Guide the tow pin of an underride tug. The pin is 30 mm in diameter, stands upright and slides 50 mm; carts pull on it sideways with 400 N.

Your datum is the underside of the steel plate that the guide hangs from, on the pin's axis. The pull acts 53 mm above it. Four M6 screws come from below, on a 60 mm circle at 45°, into threads above the plate. The pin runs in two bronze bushes, 30 × 36 × 20 mm, pressed in. A crank and its roller, which drive the pin, come up to 96 mm below the datum. Dust gets in from above in spite of a wiper. Each vehicle has one guide; we build 300 a year.

The further apart the bushes, the less they bear, so I use nearly all the height there is. The guide is 92 mm long, which leaves 4 mm over the crank. With a bush flush in each end, their middles are 72 mm apart. The upper one bears 400 × (53 + 10 + 72)/72 = 750 N, or 1.3 MPa on 30 × 20 mm.

Both bushes must line up, or the pin binds. The 36 mm bore therefore runs straight through and is cut in one pass on the lathe. That makes it a turned part, from bar in free-cutting steel.

The body is 45 mm in diameter, with 4.5 mm of wall; the pull bends it with only about 5 MPa. A 74 mm flange, 8 mm thick, takes the screws. Their heads clear the body by 2.5 mm and stay 2 mm inside the rim. Zinc plating keeps rust off.

The part in build123d (millimetres):

```python
"""Pin guide. A bronze bush is pressed flush into each end, 72 apart: the upper bears 750 N at rated pull, 1.3 MPa."""

from math import cos, pi
from build123d import *

clearance = {3: 3.4, 4: 4.5, 5: 5.5, 6: 6.6, 8: 9, 10: 11}
lead_in = 0.5


def grid(xs, ys):
    return [(x, y) for x in xs for y in ys]


def corners(x, y):
    return grid((-x, x), (-y, y))


def bolt_circle(d):
    return corners(d / 2 * cos(pi / 4), d / 2 * cos(pi / 4))


length = 1385
bushing_screws, pin_guide, pin_bush = bolt_circle(60), (45, 92, 74, 8), (36, 20)  # body, length, flange, its thickness; ISO 4379 30 x 36 x 20


def outline(points, radius=0):
    with BuildSketch() as face:
        Polygon(*points, align=None)
        if face.face().normal_at().Z < 0:
            Polygon(*points[::-1], align=None, mode=Mode.REPLACE)
        if radius:
            fillet(face.vertices(), radius)
    return face.sketch


def holes(points, d, plane=Plane.XY, depth=length):
    with Locations(*[plane.location * Pos(*p) for p in points]):
        Hole(d / 2, depth)


def spun(profile):
    """The half section of a round piece, from (radius, z) points."""
    return Plane.XZ * outline(profile)


guide_r, guide_seat_r = pin_guide[0] / 2, pin_bush[0] / 2
guide_profile = [(guide_seat_r + lead_in, -pin_guide[1]), (guide_r - lead_in, -pin_guide[1]), (guide_r, lead_in - pin_guide[1]), (guide_r, -pin_guide[3]), (pin_guide[2] / 2, -pin_guide[3]),
                 (pin_guide[2] / 2, 0), (guide_seat_r + lead_in, 0), (guide_seat_r, -lead_in), (guide_seat_r, lead_in - pin_guide[1])]

with BuildPart() as guide:
    revolve(spun(guide_profile))
    holes(bushing_screws, clearance[6])

result = guide.part
```
